A leadscrew in our small mill is held by two flanged ball bearings, back to back. The outer one sits in a 6 mm panel. This part lies flat against that panel and holds the inner one. We need 100 a year, two per machine.

Measure from the screw's axis. Bearings: 16 diameter, 5 wide, flange 18 x 1.1 on the outside of the pair. A ring 16 in diameter and 4.2 long lies between them, half in each panel. In the gantry the part fills the gap between the beam, 15 in front, and a back plate, 32 behind. There is room for 29 above and below. Four screws on a 47.14 square round the axis may carry 9 mm washers; keep clear of them.

Thrust reaches 330 N either way. The carriage also stops against this part with 330 N, on two tabs 6 thick, from 10 to 22 above and below the axis and 8 to 14 behind it.

Thickness comes first. The bearing enters 5 - 1.1 = 3.9 mm and half the ring takes 2.1 mm, so 6 mm sheet is exactly right. Laser-cut MDF does it, with the seat reamed to 15.9 mm for a press fit. Under 330 N the flange presses on about 56 mm² of wood, or 6 MPa.

The plate is 47 mm long and touches both beam and back plate, so glue can tie all three together. It is 40 mm high, which puts wood behind almost all of each stop tab: 330 N on 2 x 9.95 x 6 mm is 2.8 MPa.

At the rear, the upper and lower corners are cut back by 15 x 3 mm. The washers reach to within 19.1 mm of the axis level, and the notched edge stands at 17 mm. The front washers lie beyond the plate's end.

CAD program (OpenSCAD, mm):

```openscad
// Bearing doubler. Holds the inner bearing of a pair; one goes in the gantry, the other on the rear wall of the machine's base.
//
// The screw's axis is z; in the gantry x points to the front and y up.

$fn = 96;

T = 6;                      // MDF; set it to the measured sheet before cutting
BEARING_D = 16;
SEAT_D = BEARING_D - 0.1;   // press fit in MDF
HEAD_REAR = -111;
BEAM_X = -52;
X_SCREW_X = -73;
DOUBLER_H = 40;             // height
DOUBLER_NOTCH = [15, 3];    // rear corners notched for the screws' washers
eps = 0.01;

rear = HEAD_REAR + T - X_SCREW_X;
front = BEAM_X - T - X_SCREW_X;

module plate() {
    linear_extrude(T)
        difference() {
            translate([rear, -DOUBLER_H / 2])
                square([front - rear, DOUBLER_H]);
            for (side = [0, 1])
                mirror([0, side])
                    translate([rear - eps, DOUBLER_H / 2 - DOUBLER_NOTCH[1]])
                        square(DOUBLER_NOTCH + [eps, eps]);
            circle(d = SEAT_D);
        }
}

plate();
```
